One end of a robot's control box holds the computer's sockets and is open. It needs a removable cover against greenhouse drips and spray. Heights are from the box's underside, depths from the box's end outward.

- The box is 212 mm wide inside, with its roof's underside at 110.5. Its floor ends at depth 0.
- Two flat cheeks, 1.5 thick, will close the cover's sides and slide into the box with some play.
- Two M3 threads face outward at depth 34, height 64, 85 to each side of the middle.
- Two push buttons end at depth 32.7, height 74, 10 to each side. Rubber boots for them fit a 12 mm hole in a 1.5 mm panel.
- Plugs and leads reach depth 32. Nothing may stand out past 45.
- The status lights should be visible.
- At least 1,200 mm² of vents; condensate must run out.
- It warms by up to 50 K. Five a year.

Visible lights ask for a clear sheet, and polycarbonate stands knocks that would crack acrylic. The boots fix it at 1.5 mm. It is milled flat, as a laser would char polycarbonate's edges, and bent hot in two places, so roof, face and floor are one strip without a seam.

The strip is 208.2 mm wide, which leaves the two cheeks 0.8 mm of play in the box. Its roof starts 8 mm inside the box and falls outward at 25°, so water from the box's roof can't run in. The floor rises at 30° from an edge 3 mm beyond the box, and condensate leaves through that gap. Twenty slots of 26 × 3 mm in this floor look downward and open 1,520 mm².

The face's inside is at 34 mm, against the threads. Over 50 K the plastic outgrows the box by 170 × 51e-6 × 50 = 0.43 mm between the screws, so M3 gets 4.5 mm holes.

The model, in CadQuery:

```python
"""End cover. Its roof starts under the box's and sheds water outward; the vents look down, and condensate leaves at the floor's edge.

y is measured from the middle of the box, whose end (depth 0) is at y = 150; z is the height from its underside.
"""

import math
import cadquery as cq

RIGHT = (1, 0, 0)
SIDES = (-1, 1)
CLEAR = {2.5: 2.9, 3: 3.4, 4: 4.5, 5: 5.5, 6: 6.6, 8: 9}
BOX_W = 215
BOX_L = 300
SKIN = 1.5
VENT_L = 26
VENT_W = 3
VENT_PITCH_X = 37.5
VENT_PITCH_Z = 7
VENT_COLUMNS = 5
VENT_ROWS = 4
CHANNEL_H = 80
CHANNEL_Z = 24
COVER_T, COVER_R, COVER_PLAY, COVER_SLOPES = 1.5, 3, 0.4, (30, 25)  # floor and roof
COVER_Y, COVER_Z = 184, (2, 109.5)  # the inside of its face; its lowest and highest edges
COVER_LAP = 8
COVER_DRAIN = 3
COVER_W = BOX_W - 2 * (SKIN + COVER_PLAY + COVER_T)  # between the cheeks
COVER_SCREW_X = 85
COVER_SCREW_Z = CHANNEL_Z + CHANNEL_H / 2
BOOT_HOLE = 12
BUTTON_Z = 74


def polar(r, angle):
    return r * math.cos(math.radians(angle)), r * math.sin(math.radians(angle))


def cover_line(inset=0):
    """y and z of the end cover's corners from the drain to the eave, so far under its outside."""
    low, top, face = BOX_L / 2 + COVER_DRAIN, BOX_L / 2 - COVER_LAP, COVER_Y + COVER_T - inset
    rise, fall = (math.radians(slope) for slope in COVER_SLOPES)
    floor, roof = COVER_Z[0] + inset / math.cos(rise), COVER_Z[1] - inset / math.cos(fall)
    return [(low, floor), (face, floor + math.tan(rise) * (face - low)), (face, roof - math.tan(fall) * (face - top)), (top, roof)]


BUTTON_X = 10

middle = cover_line(COVER_T / 2)
outer = cover_line()[1:3]  # the corners of the bends
inner = cover_line(COVER_T)[1:3]

# the sheet's ends are square to its floor and roof
(drain_y, drain_z), (eave_y, eave_z) = middle[0], middle[-1]
floor_y, floor_z = polar(COVER_T / 2, COVER_SLOPES[0] + 90)
roof_y, roof_z = polar(COVER_T / 2, -COVER_SLOPES[1] - 90)
section = [
    (drain_y - floor_y, drain_z - floor_z),
    *outer,
    (eave_y - roof_y, eave_z - roof_z),
    (eave_y + roof_y, eave_z + roof_z),
    *inner[::-1],
    (drain_y + floor_y, drain_z + floor_z),
]
cover = cq.Workplane("YZ").polyline(section).close().extrude(COVER_W / 2, both=True)
for corners, radius in ((inner, COVER_R), (outer, COVER_R + COVER_T)):
    for y, z in corners:
        cover = cover.edges(cq.selectors.NearestToPointSelector((0, y, z))).fillet(radius)

floor = cq.Plane(
    origin=(0, (middle[0][0] + middle[1][0]) / 2, (middle[0][1] + middle[1][1]) / 2),
    xDir=RIGHT,
    normal=(0, *polar(1, COVER_SLOPES[0] + 90)),
)
vents = (
    cq.Workplane(floor)
    .rarray(VENT_PITCH_X, VENT_PITCH_Z, VENT_COLUMNS, VENT_ROWS)
    .slot2D(VENT_L, VENT_W)
    .extrude(COVER_T, both=True)
)

result = (
    cover.cut(vents)
    .copyWorkplane(cq.Workplane("XZ", origin=(0, BOX_L / 2, 0)))
    .pushPoints([(side * COVER_SCREW_X, COVER_SCREW_Z) for side in SIDES])
    .hole(CLEAR[4])  # wide for M3, as the plastic grows with heat
    .pushPoints([(side * BUTTON_X, BUTTON_Z) for side in SIDES])
    .hole(BOOT_HOLE)
)
```
